- It turns a motor's rotation into the small circular motion of a plate shaker's platform.
- Orbit: 1 mm across, at up to 1,500 rpm.
- Datum: the motor shaft's axis, and the top of the motor's mounting plate.
- Motor shaft: 6 mm, ends 20 mm above the plate, with a flat that faces the way of the offset.
- Another part on the shaft reaches up to 9 mm.
- Platform bearing: 8 mm bore, 7 mm wide, lower face at 25 mm. Its inner ring is 12.5 mm outside; its outer ring begins at 13.1 mm.
- Load: 14 N, turning with the shaft.
- The platform also runs on idlers of the same throw. Rubber sleeves round their bearings take up small differences only.
- 150 a year, indoors.

Half the orbit is a 0.5 mm throw. Because the idlers have to match it, the pin is ground after turning, and its position is held to 0.03 mm. I turn the hub from stainless 303 bar, then hold it off centre in soft jaws for the pin.

The hub is 14 mm across and starts 10 mm above the plate, 1 mm clear of the part below. Its bore is 11 mm deep and takes the shaft's last 10 mm. The 4 mm wall has room for an M3 set screw, which bears on the flat and so fixes the angle.

The full hub would rub on the bearing's outer ring. So its last millimetre is an 11.5 mm shoulder, centred on the pin, that touches the inner ring only. The pin is 8.005 mm, for a light press into the bearing, and 7 mm long, as wide as the bearing.

The model, in build123d:

```python
"""Eccentric. z = 0 is the hub's lower face, 10 mm above the motor's mounting plate; the z axis is the motor shaft's."""

from functools import cache
from build123d import *

BEARING_608 = (8, 22, 7)
JOURNAL_PRESS = 0.005
THROW = 0.5
ECCENTRIC_D, ECCENTRIC_H, ECCENTRIC_BORE, SHAKER_SHAFT = 14, 15, 11, 6
DOWN = (0, 0, -1)
RIGHT = (1, 0, 0)
HANGING = (Align.CENTER, Align.CENTER, Align.MAX)
LEAD_IN = 0.4  # at the mouth of every reamed or bored hole


def on(outward, points):
    """Places on a face that looks that way."""
    return [Location(Plane(p, z_dir=outward)) for p in points]


def disc(d, z0, z1, at=(0, 0), mode=Mode.ADD):
    with Locations((*at, (z0 + z1) / 2)):
        Cylinder(d / 2, abs(z1 - z0), mode=mode)


def holes(places, d, depth, lead_in=0):
    with Locations(*places):
        Cylinder(d / 2, depth, align=HANGING, mode=Mode.SUBTRACT)
        if lead_in:
            Cone(d / 2, d / 2 + lead_in, lead_in, align=HANGING, mode=Mode.SUBTRACT)


def turned(*profile):
    """A solid of revolution about z, from (diameter, z) points."""
    with BuildPart() as piece:
        with BuildSketch(Plane.XZ):
            with BuildLine():
                Polyline(*[(d / 2, z) for d, z in profile], close=True)
            make_face()
        revolve(axis=Axis.Z)
    return piece.part


@cache
def make_eccentric():
    top, pin = ECCENTRIC_H + BEARING_608[2], BEARING_608[0] + JOURNAL_PRESS
    with BuildPart() as eccentric:
        disc(ECCENTRIC_D, 0, ECCENTRIC_H - 1)
        with Locations((THROW, 0, 0)):
            add(turned((0, ECCENTRIC_H - 1), (11.5, ECCENTRIC_H - 1), (11.5, ECCENTRIC_H), (pin, ECCENTRIC_H), (pin, top - 0.5), (pin - 1, top), (0, top)))
        holes(on(DOWN, [(0, 0, 0)]), SHAKER_SHAFT, ECCENTRIC_BORE, LEAD_IN)
        holes(on(RIGHT, [(ECCENTRIC_D / 2, 0, 5)]), 3, ECCENTRIC_D / 2)
    return eccentric.part


result = make_eccentric()
```
